The drone's avionics tray hangs in an opening of the upper deck, from four soft mounts that stand on the deck. I need the link between a mount and the tray. Heights are from the deck's top face. A 3 mm tab on each mount has its underside at +20 mm, and the 3 mm tray's top face is at −30 mm. Tab and tray both have two 3.4 mm holes, 10 mm apart along the opening's edge and 10 mm in from it. The mount's centre is 23 mm further out than the holes, so the tab tries to tip.

Tray and electronics weigh about 0.5 kg, and see 2 g. The tray sways on its mounts and must never touch the deck. 120 a year.

The load is tiny, about 2.5 N a hanger at 2 g. What matters is the gap to the deck and a joint that can't twist. A plain 6061 block does it, milled to 8 x 18 mm and 50 mm long, the distance from tray to tab.

The 8 mm thickness lies square to the deck's edge. With the holes 10 mm in, 6 mm stay free for the tray to sway. The wall beside each M3 thread is then 2.5 mm.

Each end has two threads, 10 mm apart and 10 mm deep. Two screws stop the tab and the tray from turning about the hanger, which a single round post would allow. M3 x 10 screws through 3 mm of plate enter 7 mm. Both ends are alike, so it fits either way up.

The model, in CadQuery:

```python
"""Tray hanger. z = 0 is the tray's top face, 30 mm below the deck's top face."""

import cadquery as cq

PITCH = {2.5: 0.45, 3: 0.5, 4: 0.7, 5: 0.8}  # ISO metric coarse
POST_THREAD = 10
HANGER = (8, 18, 50)
HANGER_SCREW = 5


def tapped(body, face, points, d, depth):
    """Blind threads at points on a face, with the tap drill's run-on of three pitches."""
    for diameter, deep in ((d, depth), (d - PITCH[d], depth + 3 * PITCH[d])):
        body = (
            body.faces(face)
            .workplane(centerOption="CenterOfBoundBox")
            .pushPoints(points)
            .hole(diameter, deep)
        )
    return body


hanger = cq.Workplane("XY").box(*HANGER, centered=(True, True, False))
for face in (">Z", "<Z"):
    hanger = tapped(hanger, face, [(0, -HANGER_SCREW), (0, HANGER_SCREW)], 3, POST_THREAD)

result = hanger
```
